We need a body for a bench-press crimping applicator that one person carries: 600 a year, no casting patterns, dry workshop. It places ram, lower tools, track and feed lever. Wire enters from the front.

Datum: x from the strip's centreline, y back from the ram's front, z up from the bed.

- Base plate: top at z 7. It is held by M6 screws from below at x, y (−26, 6), (−26, 73), (22, 6) and (21, 61), and placed by 5 mm dowels at (−26, 40) and (22, 30). The lower tools stand on it, 31.97 mm wide, with their rear end at y 39.14 and an M6 thread there at x 0, z 18.
- Track: x −18 to 25, from y 39.4 rearward, underside at z 29, with M5 threads at x −13 and 18, y 48.5 and 76.
- Ram: 31.97 × 38.97 mm, stroke 30 mm, closed in front by two plates with M5 screws at x ±23.5, z 75.5 and 124.5. Its grease groove stands at z 108 at the top of the stroke. An arm runs back from it at x −2 to 8; as far as y 60 its underside comes down to z 111. The press face, 40 mm across about x 0, y 23, comes down to z 135.8.
- Feed lever: hangs on a 12 mm shank at y 68, z 153; its left face is at x −18.9. A 6 mm stop on it reaches out through the body's left wall and swings between y 58 and 66, at z 121 to 122; an M5 screw from the rear at x −25, z 120.8 limits it. The lever's spring pulls on an M6 rod in the body's rear face at x −25, z 98.
- Scrap: 2 mm slugs leave the tools leftward at x −16, y 17.9, z 23, sloping 35 degrees. Left of x −30 the base plate has an 8 mm notch that lets them drop.

Crimping force bypasses the body. A 15 kN jam 19 mm off centre may tilt the ram: 15,000 × 19/66 = 4.3 kN at each end of its guide.

Everything here depends on faces that lie true to each other, so the body is one piece. It is C45, milled from sawn stock, stress-relieved, then ground and copper plated with the ground faces masked.

- **Open C:** a single column, x −35 to −19, joins foot and housing. It clears the track by 1 mm and leaves front and right open for the wire.
- **Slideway:** 32 × 39 mm, which gives the ram 0.03 mm of play. It is open in front because a closed square bore is hard to grind. The side walls are 14 mm thick, or 7 at the left one's pocket. The rear one is 12, with a slot open at the top for the ram's arm. In the rear corners of slideway and die channel a grinding wheel leaves a radius. One of 0.5 mm would fill the corner by 0.5 × 0.41 = 0.2 mm, and the square edges of ram and tools, with 0.03 mm of play, would foul it. So a relief groove 2 mm wide and 0.5 mm deep is cut into the rear face along each of these four corners before grinding. It takes a wheel corner of up to 0.5 mm and leaves 11.5 mm of the slideway's rear wall.
- **Height:** the housing stops at z 134.5, so the press face misses it by 1.3 mm.
- **Die channel:** cut through the foot's full height, so the tools stand on the base plate. Its ground end at y 39.14 locates them.
- **Scrap:** a 6.5 mm hole continues the 35 degree slope out through the foot.
- **Weight:** two pockets in the left side remove about 26 cm³, or 26 × 7.85 = 200 g. Their 7.5 mm corners suit a stout cutter.

The model, in CadQuery:

```python
"""Body."""

from math import cos, radians, sin, tan
import cadquery as cq

STROKE = 30
OVERRUN = 0.6
FIT = 0.04
PRESS = 0.02
PITCH = 22
TAB = 0.4
COARSE = {3: 0.5, 4: 0.7, 5: 0.8, 6: 1, 8: 1.25, 12: 1.75}
CLEAR = {3: 3.4, 4: 4.5, 5: 5.5, 6: 6.6}
BASE_T = 7
FOOT_X, FOOT_Y, FOOT_TOP = (-35, 28), (-8, 85), 29
THROAT_Y, BEVEL, SLOPE_Z = 22, 8, 24
HOUSE_X, HOUSE_Y, HOUSE_Z, EDGE = 30, 51, (68.5, 134.5), 0.8  # ends below shut height, clear of the press's ram face
WALL_X = -19
WAY_X, WAY_Y = 16, 39
RELIEF_W, RELIEF_T = 2, 0.5  # grooves in the rear corners, cut before grinding
PIVOT_Y, PIVOT_Z, EAR_R = 68, 153, 17
BASE_SCREWS = [(-26, 6), (-26, 73), (22, 6), (21, 61)]
DOWELS, DOWEL_D = [(-26, 40), (22, 30)], 5
TRACK_SCREWS = [(x, y) for x in (-13, 18) for y in (48.5, 76)]
POCKETS, POCKET_R = [(-24, (30, 77), (32, 63)), (-23, (18, 45), (74, 129))], 7.5  # floor, y and z, in the left side
GREASE_Y = 31
GREASE_Z = 78
KEEP_SCREW_X, KEEP_SCREW_Z = 23.5, (75.5, 124.5)
THICK = 3.5
INS_Y = -2
PUNCH_T = 2
PUNCH_Y = INS_Y + PITCH - TAB - PUNCH_T
ARM_X = (-2, 8)
ARM_Z = 111
DIE_T = 16
REAR_SHEAR_Y = PUNCH_Y + PUNCH_T + FIT
DIE_Y = REAR_SHEAR_Y + THICK
DIE_END = DIE_Y + DIE_T  # the ground end of the die channel places the shear plates under the punch
DIE_BOLT, DIE_BOLT_SEAT = (0, 18), (14, DIE_END + 10)
SLUG_RELIEF = 1.5
CHUTE_Z = 32.2
CHUTE_SLOPE = 35
SLUG_Y = PUNCH_Y + (PUNCH_T - SLUG_RELIEF) / 2
SLUG_D = 6.5
BACK = 17
STOP_AT = (-12, -30)
STROKE_X = -25
WINDOW_Y = (53, 71.5)
WINDOW_W = 10.4
PIVOT_M = 12
ROD_AT = (-25, 98)
ROD_D = 6
ROD_IN = 8


def turned(y, z, angle):
    a = radians(angle)
    return y * cos(a) - z * sin(a), y * sin(a) + z * cos(a)


def from_lever(point):
    y, z = turned(*point, BACK)
    return cq.Vector(0, PIVOT_Y + y, PIVOT_Z + z)


def chute_floor(x):
    return CHUTE_Z + x * tan(radians(CHUTE_SLOPE))


def block(x, y, z):
    return cq.Workplane("XY", origin=(x[0], y[0], z[0])).box(
        x[1] - x[0], y[1] - y[0], z[1] - z[0], centered=False
    )


def both(half):
    return -half, half


def bore(plane, points, d, depth):
    return plane.pushPoints(points).circle(d / 2).extrude(depth)


def tapped(plane, points, size, depth):
    """A blind thread, drilled three pitches deeper."""
    drilled = bore(plane, points, size - COARSE[size], depth + 3 * COARSE[size])
    return bore(plane, points, size, depth).union(drilled)


STOP = from_lever(STOP_AT)
SLUG_WAY = cq.Vector(-1, 0, -tan(radians(CHUTE_SLOPE))).normalized()
SLUG_MOUTH = cq.Vector(-WAY_X, SLUG_Y, chute_floor(-WAY_X) + 2)  # on the axis of the hole through the foot
NIPPLE_AT = POCKETS[1][0], GREASE_Y, GREASE_Z + STROKE

(x0, x1), (y0, y1), (z0, z1) = FOOT_X, FOOT_Y, HOUSE_Z

base = cq.Workplane("XY", origin=(0, 0, BASE_T))
front = cq.Workplane("ZX")  # points are (z, x)
rear = cq.Workplane("XZ", origin=(0, y1, 0))
wall = cq.Workplane("YZ", origin=(WALL_X, 0, 0))
nipple = cq.Workplane("YZ", origin=(NIPPLE_AT[0], 0, 0))
slug = cq.Workplane(cq.Plane(SLUG_MOUTH - SLUG_WAY * SLUG_D, (0, 1, 0), SLUG_WAY))

body = (
    block(FOOT_X, FOOT_Y, (BASE_T, FOOT_TOP))
    .union(block((x0, WALL_X), (THROAT_Y, y1), (FOOT_TOP, z0)))  # column
    .union(block(both(HOUSE_X), (0, HOUSE_Y), HOUSE_Z))
    .union(block((-HOUSE_X, WALL_X), (HOUSE_Y, y1), (z0, PIVOT_Z)))
    .union(bore(wall, [(PIVOT_Y, PIVOT_Z)], 2 * EAR_R, -HOUSE_X - WALL_X))
)

# finger room at the nose of the foot
finger_room = (
    cq.Workplane("XZ", origin=(0, y0, 0))
    .polyline([(x1, FOOT_TOP), (x1 - BEVEL, FOOT_TOP), (x1, FOOT_TOP - BEVEL)])
    .close()
    .polyline([(x0, FOOT_TOP), (x0, SLOPE_Z), (WALL_X, FOOT_TOP)])
    .close()
    .extrude(y0 - THROAT_Y)
)

body = (
    body.cut(finger_room)
    .cut(block(both(WAY_X), (y0, DIE_END), (BASE_T, FOOT_TOP)))  # die channel
    .cut(block(both(WAY_X), (0, WAY_Y), HOUSE_Z))  # slideway
    .cut(block((ARM_X[0] - 1, ARM_X[1] + 1), (WAY_Y, HOUSE_Y), (ARM_Z - OVERRUN, z1)))  # its floor stops the ram
    .faces(">X or <Y")
    .edges()
    .chamfer(EDGE)
)

# the grinding wheel runs out here, so that the square edges of ram and tools fit
for y, z in (WAY_Y, HOUSE_Z), (DIE_END, (BASE_T, FOOT_TOP)):
    for x in (-WAY_X, RELIEF_W - WAY_X), (WAY_X - RELIEF_W, WAY_X):
        body = body.cut(block(x, (y, y + RELIEF_T), z))

for floor, y, z in POCKETS:
    body = body.cut(block((x0, floor), y, z).edges("|X").fillet(POCKET_R))

window = (
    wall.pushPoints([(sum(WINDOW_Y) / 2, STOP.z)])
    .slot2D(WINDOW_Y[1] - WINDOW_Y[0], WINDOW_W)  # for the lever's stop
    .extrude(-HOUSE_X - WALL_X)
)

keep_screws = [(z, x) for x in both(KEEP_SCREW_X) for z in KEEP_SCREW_Z]

result = (
    body.cut(window)
    .cut(bore(rear, [(STROKE_X, STOP.z)], 5, y1 - STOP.y))
    .cut(bore(nipple, [NIPPLE_AT[1:]], 6, -WAY_X - NIPPLE_AT[0]))
    .cut(bore(slug, [(0, 0)], SLUG_D, -x0))
    .cut(bore(rear, [DIE_BOLT], CLEAR[6], y1 - DIE_END))
    .cut(bore(rear, [DIE_BOLT], DIE_BOLT_SEAT[0], y1 - DIE_BOLT_SEAT[1]))
    .cut(tapped(front, keep_screws, 5, 12))
    .cut(tapped(base, BASE_SCREWS, 6, 11))
    .cut(tapped(rear, [ROD_AT], ROD_D, ROD_IN + 2))
    .cut(bore(base, DOWELS, DOWEL_D + PRESS, 9))
    .cut(bore(base, TRACK_SCREWS, CLEAR[5], FOOT_TOP - BASE_T))
    .cut(bore(base, TRACK_SCREWS, 10, 13))
    .cut(bore(wall, [(PIVOT_Y, PIVOT_Z)], PIVOT_M, -HOUSE_X - WALL_X))
)
```
